Please design the shelf that carries the small electronics inside a walking robot. It rests on two crossbars, each 6 mm thick, at x = ±129 from its centre, with M3 threads at y = ±39. It has to drop between two ears 88 mm apart above each crossbar.

The units screw on from below with M3:
- inertial unit, 25 × 36 mm, at x = −105, screws at y = ±14
- three bus adapters, 48 × 18 mm, at x = −11, y = −27, 0 and 27, screws 12 mm either side of their middle in x
- USB hub, 40 × 84 mm, at x = 101, screws at y = ±34

Together they weigh 0.1 kg. Leads have to get down to the bay below. We make two a year, and the bay is dry.

With 0.1 kg to carry, a flat sheet is enough and no bend is needed. I use 2 mm 6061, laser-cut to 270 × 86 mm, which leaves 1 mm each side between the ears and reaches 3 mm past the crossbars.

The two free areas between units become windows. One, 40 × 72 mm at x = −64, lets the leads down; the other, 54 × 60 mm at x = 48, saves weight. The first leaves only two 7 mm strips. Even with the whole load at mid-span the moment is 1 × 258 / 4 = 65 N mm, and on 9.3 mm³ that is 7 MPa.

All fourteen screw holes are 3.4 mm and come from the same cut, so nothing is drilled afterwards.

The model, in CadQuery:

```python
"""Electronics tray."""

import cadquery as cq

SHEET = 2
CLEAR_M3 = 3.4
FRAME_T = 6
WINDOW_R = 3
CROSS_X = (-280, -22, 22, 280)
TRAY_SCREW_Y = 39
TRAY_X = (CROSS_X[2] + CROSS_X[3]) / 2
TRAY_L, TRAY_W = CROSS_X[3] - CROSS_X[2] + 2 * FRAME_T, 86
IMU_X = 46
IMU_SCREW_Y = 14
ADAPTER_X = 140
ADAPTER_Y = (-27, 0, 27)
ADAPTER_SCREW_X = 12
HUB_X = 252
HUB_SCREW_Y = 34
TRAY_SCREWS = [(x - TRAY_X, s * TRAY_SCREW_Y) for x in CROSS_X[2:] for s in (-1, 1)]
TRAY_UNIT_SCREWS = (
    [(IMU_X, s * IMU_SCREW_Y) for s in (-1, 1)]
    + [(ADAPTER_X + s * ADAPTER_SCREW_X, y) for y in ADAPTER_Y for s in (-1, 1)]
    + [(HUB_X, s * HUB_SCREW_Y) for s in (-1, 1)]
)


def rounded_plate(length, width, radius):
    return cq.Workplane("XY").rect(length, width).extrude(SHEET).edges("|Z").fillet(radius)


def tray_plate(windows, holes):
    """A shelf on two cross frames. windows: x, y, length, width."""
    plate = rounded_plate(TRAY_L, TRAY_W, WINDOW_R)
    for x, y, length, width in windows:
        plate = plate.cut(rounded_plate(length, width, min(width / 3, 5)).translate((x, y, 0)))
    return (
        plate.faces(">Z")
        .workplane(origin=(0, 0, 0))
        .pushPoints(TRAY_SCREWS + holes)
        .hole(CLEAR_M3)
    )


result = tray_plate(
    [(-64, 0, 40, 72), (48, 0, 54, 60)],  # lead way and window
    [(x - TRAY_X, y) for x, y in TRAY_UNIT_SCREWS],
)
```
